This part, 1,500 a year, holds the tap adapter and floats 9 mm each way in the chuck body. Depths count from its front face.

Adapter: shank 31 x 35, two lugs 16 wide, 5 long, 41 across, 150 N m. Three 7 mm locking balls at depth 30 must not drop into the empty socket.

Ejector: head 30.8 x 6, face moving from 28 to 36; its 26 mm spring and 8 x 12 M6 screw seat at 60.5.

Outside: M40 x 1 ring shouldered at 14; sleeve bore 41; spring seat ring, bore 40.1, from 55 to 57, then a 40 mm circlip.

Body: a wiper on the journal (depth 68.5 to 72.5), bores 40 (72.5 to 95) and 30 (139 to 164.5); its stop face is at 98.

Drive: three lines of three 6 mm balls, radius 15.5, pitch 7.5, centred at 114, rolling 4.5 each way.

Tail: 18.5 washers at 107.5 and 145, a 13 x 5.5 screw head turned by a 4 mm key from the front, and an M20 x 1 retainer, 9 deep.

Balls roll and press on this part at both ends, so it is 16MnCr5, turned, milled, case-hardened and ground.

The journal is 39.98 and the stem 29.98, for 0.02 play. The shoulder between them, at depth 89, reaches the body's stop after 9. The stem ends at 154.

Two notches, 16.1 wide and 6 deep, take the lugs. Each flank sees 4.8 kN on 4.4 x 5, about 220 MPa. The locking balls sit in 7.1 holes whose round inner ends leave openings of at most 6.4, so a 7 mm ball stays in.

The drive races are 6.25 wide. They are open at the tail and run out in front at the radius of a 24 mm wheel. Under them a 24.9 root circle surrounds the 19 spring chamber: 75 MPa in torsion at 150 N m, before notch effects.

A 5 mm hole on the axis lets the 4 mm key through, and its front end is tapped M6 for the ejector's screw.

The model, in CadQuery:

```python
"""Spindle, front face at z = 0 and tail toward -z, so a depth is -z.

A size that ends in _Z counts from the chuck's gauge line instead, 132 behind the front face at mid-float.
"""

from math import cos, radians, sin
import cadquery as cq

EDGE, LEAD_IN, CHAMFER, ROOT_R = 0.3, 0.5, 1, 0.5
MILLED_R = 0.75  # roots of the drive notches, against quench cracks
RELIEF_W, RELIEF_DEPTH = 3, 0.5  # run-out for the grinding wheel
FLOAT = 9  # each way
GUIDE_D, STEM_D, GUIDE_PLAY = 40, 30, 0.02
JOURNAL_Z, FLOOR_Z = 43, -35.5
LEAD_L, LEAD_DEPTH = 1.5, 0.6  # lead the journal into the body's wiper
BALL_D, ROWS, PER_ROW, BALL_PITCH, BALL_CIRCLE_R = 6, 3, 3, 7.5, 15.5
TRACK_D, CONTACT_ANGLE = 6.25, 40
TRACK_OFFSET = (TRACK_D - BALL_D) / 2 * cos(radians(CONTACT_ANGLE))
CAGE_L = 24
CAGE_SPRING_L = 13
DRIVE_Z = JOURNAL_Z - CAGE_SPRING_L - CAGE_L / 2
BALL_STEPS = [(k - (PER_ROW - 1) / 2) * BALL_PITCH for k in range(PER_ROW)]
ROLL = FLOAT / 2
RACE_END_Z = DRIVE_Z + BALL_STEPS[-1] + ROLL + 1
WHEEL_D = 24
SCREW_L = 60
HEAD_H = 5.5
SCREW_M = 6
SCREW_PITCH = 1
TAP_DEPTH = 13
CHAMBER_D, CHAMBER_Z, HEAD_HOLE_D = 19, FLOOR_Z + SCREW_L, 14
HEAD_HOLE_Z = CHAMBER_Z + HEAD_H + FLOAT + 1
WASHER_T = 3
TUBE_L = (SCREW_L - FLOAT) / 2 - WASHER_T
RETAINER_Z = FLOOR_Z + TUBE_L
RETAINER_M, RETAINER_PITCH, RETAINER_L = 20, 1, 9
TAIL_Z = RETAINER_Z - RETAINER_L
SOCKET_D = 31
NOTCH_W, NOTCH_DEPTH = 16.1, 6  # drive notches in the rim, for lugs up to 16 wide, 5 long and 41 across
LOCK_Z, LOCK_BALL_D, LOCK_HOLE_D, LOCK_SEAT_R = 102, 7, 7.1, 17
EJECTOR_Z = 104
EJECTOR_HEAD_L = 6
EJECT = 8
EJECTOR_SCREW_L = 12
POCKET_D = 27
WELL_DEPTH = 20.5
POCKET_Z = EJECTOR_Z - WELL_DEPTH - EJECTOR_SCREW_L
FACE_Z, RIM_D = 132, 38.8
SPINDLE_L = FACE_Z - TAIL_Z
SOCKET_DEPTH = FACE_Z - EJECTOR_Z + EJECTOR_HEAD_L + EJECT
LAND_D, LAND_PLAY, BARREL_L = 41, 0.08, 55
SEAT_T = 2
SEAT_Z = FACE_Z - BARREL_L - SEAT_T
CLIP_GROOVE_D = 37.5
CLIP_GROOVE_W = 1.85
RING_Z = 118
RING_M = 40
RING_RELIEF_D = 38.4
RIM_L = FACE_Z - RING_Z


def rims(part, *places):
    """The round edges at the given (diameter, z)."""
    return part.edges("%CIRCLE").filter(
        lambda e: any(abs(2 * e.radius() - d) + (e.Center() - cq.Vector(0, 0, z)).Length < 0.01 for d, z in places))


barrel_d, guide_d, stem_d = LAND_D - LAND_PLAY, GUIDE_D - GUIDE_PLAY, STEM_D - GUIDE_PLAY
journal, race_r = JOURNAL_Z - FACE_Z, BALL_CIRCLE_R + TRACK_OFFSET
seat = SEAT_Z - FACE_Z

# a race is open at the tail, and runs out at the radius of the form wheel
run_out_r, run_out_angle = (WHEEL_D - TRACK_D) / 2, radians(60)
race_path = (
    cq.Workplane("XZ")
    .moveTo(race_r, -SPINDLE_L)
    .lineTo(race_r, RACE_END_Z - FACE_Z)
    .tangentArcPoint((run_out_r * (1 - cos(run_out_angle)), run_out_r * sin(run_out_angle)), relative=True)
)
race = cq.Workplane("XY", origin=(race_r, 0, -SPINDLE_L)).circle(TRACK_D / 2).sweep(race_path)

# stem, journal, barrel, the stop ring's thread and rim
spindle = (
    cq.Workplane("XZ")
    .polyline([
        (0, -SPINDLE_L), (stem_d / 2, -SPINDLE_L), (stem_d / 2, journal), (guide_d / 2 - LEAD_DEPTH, journal),
        (guide_d / 2, journal + LEAD_L),
        # snap ring groove
        (guide_d / 2, seat - CLIP_GROOVE_W), (CLIP_GROOVE_D / 2, seat - CLIP_GROOVE_W),
        (CLIP_GROOVE_D / 2, seat), (guide_d / 2, seat),
        (guide_d / 2, -BARREL_L), (barrel_d / 2, -BARREL_L), (barrel_d / 2, -RIM_L),
        # relief of the thread
        (RING_RELIEF_D / 2, -RIM_L), (RING_RELIEF_D / 2, CLIP_GROOVE_W - RIM_L), (RING_M / 2, CLIP_GROOVE_W - RIM_L),
        (RING_M / 2, -NOTCH_DEPTH - CHAMFER), (RIM_D / 2, -NOTCH_DEPTH), (RIM_D / 2, 0), (0, 0),
    ])
    .close()
    .revolve(360, (0, 0, 0), (0, 1, 0))
)

# socket and ejector pocket; the key hole leads to the shoulder screw, and the ejector's screw shuts it
spindle = (
    spindle
    .faces(">Z").workplane().cboreHole(POCKET_D, SOCKET_D, SOCKET_DEPTH, FACE_Z - POCKET_Z)
    .faces(">Z").workplane().hole(SCREW_M, FACE_Z - POCKET_Z + TAP_DEPTH)
    .faces(">Z").workplane().hole(SCREW_M - SCREW_PITCH)
)
# relief of the socket
spindle = spindle.cut(
    cq.Workplane("XY", origin=(0, 0, -SOCKET_DEPTH)).circle(SOCKET_D / 2 + RELIEF_DEPTH).extrude(RELIEF_W)
)
# retainer thread, spring chamber and room for the screw's head
spindle = (
    spindle
    .faces("<Z").workplane().hole(RETAINER_M, RETAINER_L + 2 * RETAINER_PITCH)
    .faces("<Z").workplane().cboreHole(HEAD_HOLE_D, CHAMBER_D, CHAMBER_Z - TAIL_Z, HEAD_HOLE_Z - TAIL_Z)
)

spindle = rims(spindle, (RIM_D, 0)).chamfer(EDGE)
spindle = rims(spindle, (SOCKET_D, 0), (stem_d, -SPINDLE_L)).chamfer(LEAD_IN)
spindle = rims(spindle, (stem_d, journal)).fillet(ROOT_R)

for k in range(ROWS):
    spindle = spindle.cut(race.rotate((0, 0, 0), (0, 0, 1), k * 360 / ROWS))

# drive notches
spindle = spindle.cut(cq.Workplane("XY").box(2 * RIM_D, NOTCH_W, 2 * NOTCH_DEPTH).edges("|X").fillet(MILLED_R))

# holes of the locking balls: their round ends leave a lip in the socket
lock_plane = cq.Workplane("YZ", origin=(LOCK_SEAT_R, 0, LOCK_Z - FACE_Z))
lock_hole = lock_plane.circle(LOCK_HOLE_D / 2).extrude(LOCK_BALL_D, combine=False)
lock_end = lock_plane.sphere(LOCK_HOLE_D / 2, combine=False)
for k in range(ROWS):
    for tool in (lock_hole, lock_end):
        spindle = spindle.cut(tool.rotate((0, 0, 0), (0, 0, 1), k * 360 / ROWS))

result = spindle
```
